A bar robot stands in an oval surround on the counter, made in two equal halves that close round it; this part is the upright wall of one half. Its outer face carries a foot strip and two seam lugs, welded on, all shaped to a 148 mm straight with a quarter turn of 200 mm radius at each end. Inside, a drip tray is welded in, cut to suit, with its top 96 mm above the counter. The wall forms the tray's rim: it must hold a few millimetres of spilt drink, yet stay below the upstand round the robot, which ends at 100.8 mm. Where the halves meet, a sponge seal needs a gap of about 2 mm. Guests lean on it and staff wipe it; 80 a year.

The wall is a strip of constant height, so it is laser cut flat, about 771 mm long, and rolled at both ends. 5052-H32 takes the 200 mm radius easily and welds well to the tray, strip and lugs.

Its height is 100 mm. That leaves a rim 4 mm above the tray, and keeps it 0.8 mm below the upstand, so a full tray runs over on to the counter and not towards the robot.

A thickness of 1.9 mm is enough, because the welded tray stiffens the wall near its top and the foot strip does so at the bottom. Each quarter turn stops 0.3° short, which is 1 mm at this radius, so two halves leave 2.1 mm for the seal.

The top edge and the ends are broken by 0.3 mm, because hands and cloths pass over them.

The model, in FreeCAD:

```python
"""Surround wall."""

import FreeCAD as App
import Part
from FreeCAD import Vector

EDGE_BREAK = 0.3  # on machined edges that a hand meets
SURROUND_R, SURROUND_STRAIGHT, SURROUND_HIGH, SURROUND_SHEET, SURROUND_SEAM = 200, 148, 100, 1.9, 0.3


def round_the_oval(section, short):
    """Half the oval, swept by a section (outward, z): a straight and two quarter turns, each so many degrees short."""
    ends = [
        Part.Face(Part.makePolygon([Vector(way * SURROUND_STRAIGHT / 2, SURROUND_R + out, z) for out, z in section + section[:1]]))
        for way in (1, -1)
    ]
    half = ends[1].extrude(Vector(SURROUND_STRAIGHT, 0, 0))
    turns = [
        end.revolve(Vector(way * SURROUND_STRAIGHT / 2, 0, 0), Vector(0, 0, -way), 90 - short)
        for way, end in zip((1, -1), ends)
    ]
    return half.multiFuse(turns).removeSplitter()


wall = round_the_oval([(-SURROUND_SHEET, 0), (0, 0), (0, SURROUND_HIGH), (-SURROUND_SHEET, SURROUND_HIGH)], SURROUND_SEAM)
long = [e for e in wall.Edges if e.Length > 2 * SURROUND_SHEET]
# the top edges, and the upright ones at the seams
wall = wall.makeChamfer(
    EDGE_BREAK,
    [e for e in long if e.CenterOfMass.z > SURROUND_HIGH - 0.01 or e.CenterOfMass.y < SURROUND_SHEET],
)

result = wall
Part.show(result)
```
